A thin steel strip covers our linear axis, and the moving carriage has to lift it and lay it down again. This ramp does it at each end. Zero is the foot of a wall on the carriage, on the centre line; x runs outwards, z up from the seat.

The strip, 78 × 0.08, comes off the carriage's crest at x −8 with its underside at z 17.0. It must lie flat at z 3.7 by x 38. Bend it no tighter than 35 mm. Only its underside may be touched.

A block magnet, 60 × 8 × 3, must pull it onto the ramp near the bottom. A steel plate 1.52 thick, 64 × 16, ending at x 36.5, closes the magnet in from below; it has 2.3 mm holes at x 24, y ±29.3. M3 threads are at x 5.5, y ±20. Speed 0.7 m/s; 3,000 a year.

Steel strip slides over this part on every stroke, so it is acetal, which runs dry with little wear. The shape calls for moulding.

Two arcs of about 39 mm radius and a 25° slope between them bring the strip down 13.3 mm in the 46 mm allowed. The roof follows exactly that curve.

The magnet lies centred at x 30, in the toe, where the strip is flattest and the plastic over it thins to under 1 mm. More plastic there would cost pull. Behind it the part is hollow with 2 mm walls, 1.6 mm beside the magnet and 1.5 mm round the screw wells, so it cools evenly and keeps its curve.

Two 2 mm studs pass through the plate and are staked hot into 3.6 mm heads, which locks the magnet in without glue. The M3 screws bear 2.5 mm above the seat, down wells that open through the roof, so their heads stay under the strip. It is 64 mm wide, matching the plate.

The model, in CadQuery:

```python
"""Deflector. Lifts the strip from below, and the magnet in its foot draws the strip onto the curve. Two studs are staked over the keeper, the steel plate under that magnet.

x = 0 is the wall on the carriage, and the seat lies at z = 48. The studs are drawn with their heads; staked = False gives them as moulded.
"""

import math
import cadquery as cq

DRAFT = 1
LEAST_DRAFT = 0.6
SIDES = (-1, 1)
STRIP_T = 0.08
STRIP_Z = 51.7
CREST_X, RAMP_L, LIFT, RAMP_ANGLE = 50, 46, 13.3, 25
SLOPE = math.radians(RAMP_ANGLE)
RAMP_R = (RAMP_L * math.sin(SLOPE) - LIFT * math.cos(SLOPE)) / (2 - 2 * math.cos(SLOPE))
PLATE_T = 1.52
STEP_X = 58
STEP_Z = 48
STUD_D = 2
STUD_HEAD_D = 3.6
STUD_HEAD_T = 1
DEFLECTOR_L, DEFLECTOR_W, DEFLECTOR_WALL = 36.5, 64, 2
DEFLECTOR_R, DEFLECTOR_CORNER = DEFLECTOR_WALL / 2, 1.5  # radii along its roof, and up its walls
DEFLECTOR_SCREW_X, DEFLECTOR_SCREW_Y, DEFLECTOR_SEAT = 5.5, 20, 50.5
PULL_L = 60
PULL_PLAY = 0.4
POCKET_R, POCKET_CORNER = 0.8, 1  # radii along the roof of a magnet's pocket, and up its walls
FOOT_PULL_X, FOOT_PULL_W, FOOT_PULL_H = 30, 8, 3  # in a deflector's toe, where the strip lies flattest: draws it down onto the curve
KEEPER_T = PLATE_T
STUD_Y = 29.3
KEEPER_STUDS, STUD_BOSS_D = [(FOOT_PULL_X - FOOT_PULL_W / 2 - DEFLECTOR_WALL, s * STUD_Y) for s in SIDES], 2.6


def creases(part, z):
    """The edges of a part at which its faces meet at over 12 degrees, and whose middles lie above z."""
    found = []
    for edge in part.edges().vals():
        middle = edge.positionAt(0.5)
        if middle.z <= z:
            continue
        normals = [face.normalAt(middle) for face in part.faces().vals() if any(edge.isSame(e) for e in face.Edges())]
        if math.degrees(normals[0].getAngle(normals[-1])) > 12:
            found.append(edge)
    return found


def ramp(rise, start=0):
    """The two arcs (x, z) on which the strip comes down from the crest, taken rise above its underside."""
    shift = rise - STRIP_T / 2
    crest, foot = STRIP_Z + STRIP_T / 2 + LIFT - RAMP_R, STRIP_Z + STRIP_T / 2 + RAMP_R
    upper = [(start + (RAMP_R + shift) * math.sin(a), crest + (RAMP_R + shift) * math.cos(a)) for a in (0, SLOPE / 2, SLOPE)]
    lower = [(start + RAMP_L - (RAMP_R - shift) * math.sin(a), foot - (RAMP_R - shift) * math.cos(a)) for a in (SLOPE, SLOPE / 2, 0)]
    return upper, lower


def under_ramp(rise):
    """All that lies under the strip's ramp; x = 0 is the wall of the carriage's step."""
    upper, lower = ramp(rise, CREST_X - STEP_X)
    return (
        cq.Workplane("XZ")
        .moveTo(*upper[0])
        .threePointArc(upper[1], upper[2])
        .lineTo(*lower[0])
        .threePointArc(lower[1], lower[2])
        .lineTo(lower[-1][0], STEP_Z - 1)
        .lineTo(upper[0][0], STEP_Z - 1)
        .close()
        .extrude(DEFLECTOR_W, both=True)
    )


def magnet_pocket(x, z, width, height):
    """The pocket for a block magnet that stands so high above the underside at z."""
    mouth = cq.Sketch().rect(width + 2 * PULL_PLAY, PULL_L + 2 * PULL_PLAY).vertices().fillet(POCKET_CORNER)
    return (
        cq.Workplane("XY", origin=(x, 0, z))
        .placeSketch(mouth)
        .extrude(height + 0.1, taper=DRAFT)
        .faces(">Z")
        .edges()
        .fillet(POCKET_R)
    )


def stud(wall, staked):
    """A moulded stud that passes through a wall: with its head, or with the tail that the head is made from."""
    root, head, lean = STUD_D / 2, STUD_HEAD_D / 2, math.tan(math.radians(LEAST_DRAFT))
    neck = root - wall * lean
    tail = wall + STUD_HEAD_T * (head / neck) ** 2
    end = [(neck, wall), (head, wall), (head, wall + STUD_HEAD_T), (0, wall + STUD_HEAD_T)] if staked else [(root - tail * lean, tail), (0, tail)]
    return cq.Workplane("XZ").polyline([(0, 0), (root, 0), *end]).close().revolve(360, (0, 0, 0), (0, 1, 0))


staked = True

screws = [(DEFLECTOR_SCREW_X, s * DEFLECTOR_SCREW_Y) for s in SIDES]
rise, boss = LIFT + STRIP_Z - STEP_Z + 1, 4.5

# the hollow, whose outline runs around the bosses of the screws and the studs
back, front, side = DEFLECTOR_WALL, KEEPER_STUDS[0][0], DEFLECTOR_W / 2 - DEFLECTOR_WALL
stud_r = STUD_BOSS_D / 2
notch = math.sqrt(stud_r**2 - (side - STUD_Y) ** 2)
near, far = DEFLECTOR_SCREW_Y - boss, DEFLECTOR_SCREW_Y + boss
outline = (
    cq.Workplane("XY", origin=(0, 0, STEP_Z))
    .moveTo(back, -side)
    .lineTo(front - notch, -side)
    .threePointArc((front - stud_r, -STUD_Y), (front, -STUD_Y + stud_r))
    .lineTo(front, STUD_Y - stud_r)
    .threePointArc((front - stud_r, STUD_Y), (front - notch, side))
    .lineTo(back, side)
    .lineTo(back, far)
    .lineTo(DEFLECTOR_SCREW_X, far)
    .threePointArc((DEFLECTOR_SCREW_X + boss, DEFLECTOR_SCREW_Y), (DEFLECTOR_SCREW_X, near))
    .lineTo(back, near)
    .lineTo(back, -near)
    .lineTo(DEFLECTOR_SCREW_X, -near)
    .threePointArc((DEFLECTOR_SCREW_X + boss, -DEFLECTOR_SCREW_Y), (DEFLECTOR_SCREW_X, -far))
    .lineTo(back, -far)
    .close()
)
mouth = cq.Face.makeFromWires(outline.val())
mouth = mouth.fillet2D(DEFLECTOR_CORNER, [corner for corner in mouth.Vertices() if abs(corner.X - DEFLECTOR_SCREW_X) > 0.1])
hollow = cq.Workplane(obj=cq.Solid.extrudeLinear(mouth, cq.Vector(0, 0, rise), DRAFT)).intersect(under_ramp(-DEFLECTOR_WALL))
hollow = hollow.newObject(creases(hollow, STEP_Z + 1)).fillet(DEFLECTOR_R)

pocket, pin = magnet_pocket(FOOT_PULL_X, STEP_Z, FOOT_PULL_W, FOOT_PULL_H), stud(KEEPER_T, staked)

deflector = (
    cq.Workplane("XY", origin=(DEFLECTOR_L / 2, 0, STEP_Z))
    .placeSketch(cq.Sketch().rect(DEFLECTOR_L, DEFLECTOR_W).vertices().fillet(DEFLECTOR_CORNER))
    .extrude(rise, taper=DRAFT)
    .intersect(under_ramp(0))
)
deflector = deflector.newObject(creases(deflector, STEP_Z + 1)).fillet(DEFLECTOR_R)
deflector = deflector.cut(hollow).cut(pocket)

# the screws' seats and holes
seats = cq.Workplane("XY", origin=(0, 0, DEFLECTOR_SEAT)).pushPoints(screws)
deflector = deflector.cut(seats.circle(3).extrude(rise, taper=-DRAFT))
holes = cq.Workplane("XY", origin=(0, 0, DEFLECTOR_SEAT)).pushPoints(screws)
deflector = deflector.cut(holes.circle(3.4 / 2).extrude(STEP_Z - DEFLECTOR_SEAT))

for x, y in KEEPER_STUDS:
    deflector = deflector.union(pin.rotate((0, 0, 0), (1, 0, 0), 180).translate((x, y, STEP_Z)))

result = deflector
```
